Upper shell of a children's drawing robot, joining chassis, deck and head. Millimetres from the paper under the pen carousel's axis: x right, y forward, z up.
- Rear: half cone about the axis, radius 53.7 at z 40, narrowing 7.5°, continued by a clear window that fills z 49 to 81 behind y 12.6.
- Surrounding skirt: top at z 40 as far as y 30, then falling on a 162.5 arc to z 16 at y 115; open at the front within x ±24.
- Chassis wells at (±47.5, −17.5), z 37, and (±42, 54), z 62.
- Deck on z 81, screws at (±42, 19); neck screws at (±16.5, 51.5 and 76.5).
- Carousel cover on z 49, screws at (±37.5, −26).
- All screws 2.6 mm.
- Carousel drum (radius 21) and a face lead pass through the top.
- 28 mm speaker facing forward at y 100, z 33.5.
- A leaned-on lid brings 3 N m about x through the deck.
- 40,000 a year.

The shell has to tie three neighbours together while most of its rear is given up to the window. I mould it in ABS with 1.4 mm walls. It opens along z, and only the speaker slots need a slide: five slots 1.6 mm high and 12 to 20 wide, at 4 mm pitch.

The window notch's upright edges lean 3°, so that the mould's halves can close on each other there. A lip 2.4 mm high behind the sill locates the window's foot.

The top plate is only 1.4 mm thick and mostly opened up, for the drum, the lead and lightness, so it can't carry the deck and neck by itself. Gussets beside each deck screw run down the flanks to z 58. Cross beams 9 and 6 mm deep stand beside the neck screws and reach the side walls. The chassis screws enter long bosses, and ribs tie these to the walls. Two lugs under z 49, with sockets, take the carousel cover.

The model, in build123d:

```python
"""Body."""

import math
from collections import namedtuple
from functools import cache
from build123d import *

WALL, THIN = 1.4, 1.1  # shells; ribs and inner pieces
GAP = 0.2
RIB_DRAFT = 0.6
SHUT_DRAFT = 3  # edges along which cavity and core shut on each other
ROOT = 0.6  # the radius in a shell's inside corners
FAR = 150  # a cut of this size goes through everything
Screw = namedtuple("Screw", "d length pilot clear boss well")
CASE = Screw(2.6, 8, 2.1, 2.9, 5.4, 5.8)
SPIGOT = 1.2
SKIRT_Z = 2.5
SKIRT_TOP = 40
SKIRT_FRONT = 115
SKIRT_FALL, SKIRT_LOW = 30, 16  # the top falls from this y to this height at the front
BODY_R, BODY_LEAN = 53.7, 7.5  # at the skirt's top
SILL, SHOULDER = 49, 81
WINDOW_END = 12.6
LIP_R, LIP_H = 49.5, 2.4
LEDGE_R, LUG_FOOT = 48, 40.5  # the ledge and the two lugs that carry the changer cover
NOSE, NOSE_LEAN, CREASE, CHEST_LEAN = 109, 5, 48, 20  # the chest's middle facets
CHEEK, CHEEK_TURN, CHEEK_LEAN, FACET_EDGE = 88, 52, 10, 6  # its side facets
CHIN = 24  # half width
SLOTS, SLOT_PITCH, SLOT_H = (12, 18, 20, 18, 12), 4, 1.6  # speaker slots
REAR_SCREW, REAR_SEAT = (47.5, -17.5), 37
FRONT_SCREW, FRONT_SEAT = (42, 54), 62
RIB_OFFSET, BEAM_DEPTHS, GUSSET = 3.8, (9, 6), (37, 58)  # ribs beside the screws of neck and deck; a gusset's x at the top and z at the wall
PLATFORM_TOP = 104
DECK_SCREW = (42, 19)
HEAD_Y = 64
NECK_SCREW = (16.5, 12.5)
CASTER_Y = 76
SPEAKER_D = 28
SPEAKER_Y = 100
SPEAKER_Z = 33.5
COVER_SCREW = (37.5, -26)


def slope(angle):
    return math.tan(math.radians(angle))


def polar(r, angle, centre=(0, 0)):
    return centre[0] + r * math.cos(math.radians(angle)), centre[1] + r * math.sin(math.radians(angle))


def both(*places):
    """Each place on the left and on the right."""
    return [(side * x, y) for x, y in places for side in (-1, 1)]


def body_r(z):
    return BODY_R - (z - SKIRT_TOP) * slope(BODY_LEAN)


SEAM_Z = SHOULDER - WALL
NECK_PLACES = both(NECK_SCREW, (NECK_SCREW[0], -NECK_SCREW[1]))
NECK_SCREWS = [(x, HEAD_Y + y) for x, y in NECK_PLACES]
BASE = (Align.CENTER, Align.CENTER, Align.MIN)


def across(axis, at):
    """The plane square to an axis. Places on it are (y, z), (x, z) or (x, y)."""
    return {"x": Plane.YZ.offset(at), "y": Plane.XZ.offset(-at), "z": Plane.XY.offset(at)}[axis]


def boss(places, root, tip, d, axis="z", draft=RIB_DRAFT, mode=Mode.ADD):
    """Round bosses that narrow from root to tip, where they are d across."""
    way = Vector([math.copysign(axis == name, tip - root) for name in "xyz"])
    length = abs(tip - root)
    with Locations(*[Plane(across(axis, root).from_local_coords(place), z_dir=way).location for place in places]):
        if draft:
            Cone(d / 2 + length * slope(draft), d / 2, length, align=BASE, mode=mode)
        else:
            Cylinder(d / 2, length, align=BASE, mode=mode)


def bore(places, mouth, floor, d, axis="z", draft=0):
    """Round holes, d across at their floor."""
    boss(places, mouth, floor, d, axis, draft, Mode.SUBTRACT)


def pilot(places, mouth, floor, screw, axis="z"):
    """Pilot holes with a lead-in, drafted about the middle of the thread."""
    bore(places, mouth, floor, screw.pilot - (2 * abs(floor - mouth) - screw.length) * slope(RIB_DRAFT), axis, RIB_DRAFT)
    bore(places, mouth, mouth + math.copysign(0.3, floor - mouth), screw.pilot, axis, draft=45)


def rib(places, root, tip, size, axis="z", corner=0, turn=0, draft=RIB_DRAFT, mode=Mode.ADD):
    """Ribs or blocks that narrow from root to tip, where they have the size given."""
    solids = []
    for place in places:
        ends = []
        for at, grow in ((root, abs(tip - root) * slope(draft)), (tip, 0)):
            with BuildSketch(across(axis, at)) as end, Locations(place):
                if corner:
                    RectangleRounded(size[0] + 2 * grow, size[1] + 2 * grow, corner + grow, rotation=turn)
                else:
                    Rectangle(size[0] + 2 * grow, size[1] + 2 * grow, rotation=turn)
            ends.append(end.sketch.face().outer_wire())
        solids.append(Solid.make_loft(ends, ruled=True))
    add(solids, mode=mode)


def pocket(places, mouth, floor, size, axis="z", corner=0, turn=0, draft=0):
    rib(places, mouth, floor, size, axis, corner, turn, draft, Mode.SUBTRACT)


def plate(points, start, end, axis="z", mode=Mode.ADD):
    """A polygon drawn across the axis, from start to end."""
    with BuildSketch(across(axis, start)) as outline:
        add(Face(Wire.make_polygon(points)))
    extrude(outline.sketch, end - start, dir=[axis == name for name in "xyz"], mode=mode)


def turned(points, mode=Mode.ADD):
    """A polygon of (radius, z) revolved about z."""
    with BuildSketch(Plane.XZ) as section:
        add(Face(Wire.make_polygon(points)))
    revolve(section.sketch, Axis.Z, mode=mode)


def trim(point, normal):
    """Cuts off what lies beyond a plane."""
    with Locations(Plane(point, z_dir=normal)):
        Box(4 * FAR, 4 * FAR, 2 * FAR, align=BASE, mode=Mode.SUBTRACT)


def level(builder, at, axis="z"):
    """The edges that lie in one plane across an axis."""
    k = "xyz".index(axis)
    return builder.edges().filter_by(lambda edge: all(abs(tuple(edge @ along)[k] - at) < 0.001 for along in (0, 0.3, 0.6)))


def u_plan(r, front, z, corner=0):
    """A half circle at the rear and straight flanks."""
    with BuildSketch(across("z", z)) as plan:
        with BuildLine():
            ThreePointArc((-r, 0), (0, -r), (r, 0))
            Polyline((r, 0), (r, front), (-r, front), (-r, 0))
        make_face()
        if corner:
            fillet(plan.vertices().group_by(Axis.Y)[-1], corner)
    return plan.sketch


@cache
def below_skirt_top(inset=0):
    radius = ((SKIRT_FRONT - SKIRT_FALL) ** 2 + (SKIRT_TOP - SKIRT_LOW) ** 2) / (2 * (SKIRT_TOP - SKIRT_LOW))
    with BuildPart() as room:
        with BuildSketch(Plane.YZ):
            with BuildLine():
                arc = CenterArc((SKIRT_FALL, SKIRT_TOP - radius), radius - inset, 10, 80)
                Polyline(arc @ 1, (-FAR, SKIRT_TOP - inset), (-FAR, -FAR), ((arc @ 0).X, -FAR), arc @ 0)
            make_face()
        extrude(amount=FAR, both=True)
    return room.part


@cache
def chin_room(half_width):
    with BuildPart() as room:
        rib([(0, FAR)], CREASE, SKIRT_Z - 2, (2 * half_width, 2 * (FAR - CASTER_Y)), draft=SHUT_DRAFT)
    return room.part


@cache
def hull(inset=0):
    """The body: a cone at the rear, leaning flanks and a chest of four facets."""
    def facet(point, turn, lean):
        normal = Vector(*polar(1, 90 - turn), slope(lean)).normalized()
        trim(Vector(point) - normal * inset, normal)

    with BuildPart() as form:
        loft([u_plan(body_r(z) - inset, FAR, z) for z in (0, PLATFORM_TOP)], ruled=True)
        facet((0, NOSE, SKIRT_Z), 0, NOSE_LEAN)
        facet((0, NOSE - (CREASE - SKIRT_Z) * slope(NOSE_LEAN), CREASE), 0, CHEST_LEAN)
        for side in (-1, 1):
            facet((*polar(CHEEK, 90 - side * CHEEK_TURN), SKIRT_Z), side * CHEEK_TURN, CHEEK_LEAN)
        fillet([edge for edge in form.edges() if edge.center().Y > WINDOW_END and 1 < edge.center().Z < PLATFORM_TOP - 1], FACET_EDGE - inset)
    return form.part


@cache
def window_room():
    with BuildPart() as room:
        plate([(-FAR, SILL), (WINDOW_END, SILL), (WINDOW_END + (FAR - SILL) * slope(SHUT_DRAFT), FAR), (-FAR, FAR)], -FAR, FAR, "x")
    return room.part


@cache
def below_body():
    """What lies under the body's lower edge, which follows the skirt and drops to the floor at the chin."""
    with BuildPart() as room:
        add(below_skirt_top(WALL))
        add(chin_room(CHIN), mode=Mode.SUBTRACT)
        rib([(0, FAR)], -FAR, SKIRT_Z, (2 * CHIN + 10, 2 * FAR), draft=0)
    return room.part


@cache
def make_body():
    with BuildPart() as body:
        add(hull())
        trim((0, 0, SHOULDER), (0, 0, 1))
        add(hull(WALL).split(across("z", SEAM_Z), Keep.BOTTOM), mode=Mode.SUBTRACT)
        fillet(level(body, SEAM_Z), ROOT)
        add([below_body(), window_room()], mode=Mode.SUBTRACT)
        with BuildPart():
            # the lip behind the window, the ledge and lugs for the changer cover, the case bosses, and a rib over the speaker
            turned([(LEDGE_R, SILL - THIN), (LIP_R + 2.2, SILL - THIN), (LIP_R + 2.2, SILL), (body_r(SILL) - WALL - 0.15, SILL),
                    (body_r(SILL + LIP_H) - WALL - 0.15, SILL + LIP_H), (LIP_R, SILL + LIP_H), (LIP_R, SILL), (LEDGE_R, SILL)])
            trim((0, -1, 0), (0, 1, 0))
            boss(both(COVER_SCREW), SILL, SILL - SPIGOT - THIN, CASE.boss + 2.4)
            boss(both(COVER_SCREW), SILL, LUG_FOOT, CASE.boss)
            turn = math.degrees(math.atan2(COVER_SCREW[1], COVER_SCREW[0]))
            for place, angle in zip(both(polar(5, turn, COVER_SCREW)), (-turn, turn)):
                rib([place], SILL, LUG_FOOT + 1, (6, THIN), turn=angle)
            boss(both(REAR_SCREW), SILL, REAR_SEAT, CASE.boss)
            turn = math.degrees(math.atan2(REAR_SCREW[1], REAR_SCREW[0]))
            for place, angle in zip(both(polar(3, turn, REAR_SCREW)), (-turn, turn)):
                rib([place], SILL - THIN, SKIRT_TOP - 1, (3, 3), turn=angle)
            boss(both(FRONT_SCREW), SEAM_Z, FRONT_SEAT, CASE.boss)
            rib(both((FRONT_SCREW[0] + 6, FRONT_SCREW[1])), SEAM_Z, FRONT_SEAT + 2, (8, 0.9))
            # gussets take the deck's screws down the flanks; beams take the neck's to the case bosses and the chest
            with BuildPart():
                rib([(BODY_R, DECK_SCREW[1] + side * RIB_OFFSET) for side in (-1, 1)], SEAM_Z, GUSSET[1], (2 * (BODY_R - GUSSET[0]), THIN))
                trim((GUSSET[0], 0, SEAM_Z - 2), (GUSSET[1] - SEAM_Z + 2, 0, GUSSET[0] - body_r(GUSSET[1]) + WALL + 1))
                mirror(about=Plane.YZ)
            for side, depth in zip((-1, 1), BEAM_DEPTHS):
                rib([(0, HEAD_Y + side * NECK_SCREW[1] + RIB_OFFSET)], SEAM_Z, SEAM_Z - depth, (2 * BODY_R, THIN))
            rib(both((NECK_SCREW[0] - RIB_OFFSET, HEAD_Y)), SEAM_Z, SEAM_Z - BEAM_DEPTHS[1] + 1, (THIN, 2 * (NECK_SCREW[1] + RIB_OFFSET)))
            rib([(0, SPEAKER_Y + 5)], SEAM_Z, SPEAKER_Z + SPEAKER_D / 2 + 0.1, (0.9, 10))
            add(hull(WALL / 3), mode=Mode.INTERSECT)
        bore(both(COVER_SCREW), SILL, SILL - SPIGOT, CASE.boss + 0.1, draft=10)
        pilot(both(COVER_SCREW), SILL - SPIGOT, LUG_FOOT + THIN, CASE)
        pilot(both(REAR_SCREW), REAR_SEAT, REAR_SEAT + CASE.length, CASE)
        pilot(both(FRONT_SCREW), FRONT_SEAT, FRONT_SEAT + CASE.length, CASE)
        bore(both(FRONT_SCREW), SHOULDER, FRONT_SEAT + CASE.length + THIN, CASE.boss - 2 * THIN, draft=RIB_DRAFT)
        # the top plate: sockets for the deck, and ways for the carousel drum and the face lead
        boss(both(DECK_SCREW), SHOULDER, SHOULDER + SPIGOT, CASE.boss + 2.4)
        bore(both(DECK_SCREW), SHOULDER + SPIGOT, SHOULDER, CASE.boss + GAP, draft=8)
        bore(both(DECK_SCREW) + NECK_SCREWS, SHOULDER, SEAM_Z, CASE.clear)
        pocket([(0, 11)], SHOULDER, SEAM_Z, (72, 71), corner=6)
        pocket([(0, 36.5)], SHOULDER, SEAM_Z, (85, 20), corner=5)
        pocket([(0, HEAD_Y + RIB_OFFSET)], SHOULDER, SEAM_Z, (22, 22), corner=4)
        pocket(both((28.5, HEAD_Y + 1)), SHOULDER, SEAM_Z, (16, 16), corner=4)
        pocket([(0, HEAD_Y + 22)], SHOULDER, SEAM_Z, (32, 7), corner=3)
        for k, width in enumerate(SLOTS):
            pocket([(0, SPEAKER_Z + (k - len(SLOTS) // 2) * SLOT_PITCH)], FAR, SPEAKER_Y, (width, SLOT_H), "y", 0.7)
    return body.part


result = make_body()
```
